This part turns compressed air into the jet that drives a two-stage vacuum ejector. At 0.5 MPa it may use no more than 65 L/min, and the jet should be supersonic. Datum: the diffuser's flat upper end, on the axis. The diffuser, 5.6 mm across there, has a 4.0 mm socket 3 mm deep, which narrows to 3.0 mm at 6 deep and to the 2.1 mm throat at 7.5. Pad air enters the socket from two sides, from about 2.3 to 6.3 deep. Round it all is the block's 5.8 mm bore, which ends in a flat roof 3.3 mm above the datum with a 3 mm feed hole. Supply air must not leak past into the diffuser. Pressure can reach 0.7 MPa; air is clean, at 5 to 50 °C. Yearly need: 20,000.

Air use fixes the throat. At 1.0 mm it passes 0.785 mm² × 0.6 MPa absolute × 0.0404/√293 = 1.11 g/s, about 55 L/min. At 1.1 mm it would take 67, over the limit.

The bore narrows from 3.2 mm to the throat, runs straight for 0.8, then widens to 1.5 mm so that the jet goes supersonic. Outside, a 3.9 mm spigot centres it in the diffuser. The last 2.2 mm taper to 2.8 mm across, which lets pad air in round the jet.

A 1.6 mm flange rests on the diffuser and carries 26.4 mm² × 0.7 MPa = 18.5 N. Above it an open step takes an O-ring of 1 mm cord at 20% squeeze; the block's roof closes that groove.

It is moulded in PBT-GF30 on two pins that meet in the throat. The throat is then drilled to size, so air use does not depend on shrinkage. A small flat on the flange keeps the gate mark off the block's bore.

The model, in build123d:

```python
"""Nozzle. Narrows to the throat and widens again, for a supersonic jet."""

from build123d import *

GROOVE_W = 1.4
GLAND = 0.8
NOZZLE_H = 3
NOZZLE_SPIGOT = 4
THROAT = 1
JET_BORES = [6.8, 6.3, 5.8]
GATE_FLAT = 2.7  # keeps the nozzle's gate mark off the bore


def turned(outline):
    """A solid of revolution about z, from (radius, z) corners."""
    with BuildPart() as solid:
        with BuildSketch(Plane.XZ):
            Polygon(*outline, align=None)
        revolve(axis=Axis.Z)
    return solid.part


stock = 0

land, root, spigot = JET_BORES[2] / 2 - 0.08, JET_BORES[2] / 2 - GLAND, NOZZLE_SPIGOT / 2 - 0.05
step = NOZZLE_H - GROOVE_W
with BuildPart() as nozzle:
    add(turned([(1.4, -4.7), (spigot, -2.5), (spigot, 0), (land, 0), (land, step), (root, step), (root, NOZZLE_H),
                (1.6, NOZZLE_H), (THROAT / 2 - stock, -1.2), (THROAT / 2 - stock, -2), (0.75, -4.7)]))
    split(bisect_by=Plane.YZ.offset(GATE_FLAT), keep=Keep.BOTTOM)

result = nozzle.part
```
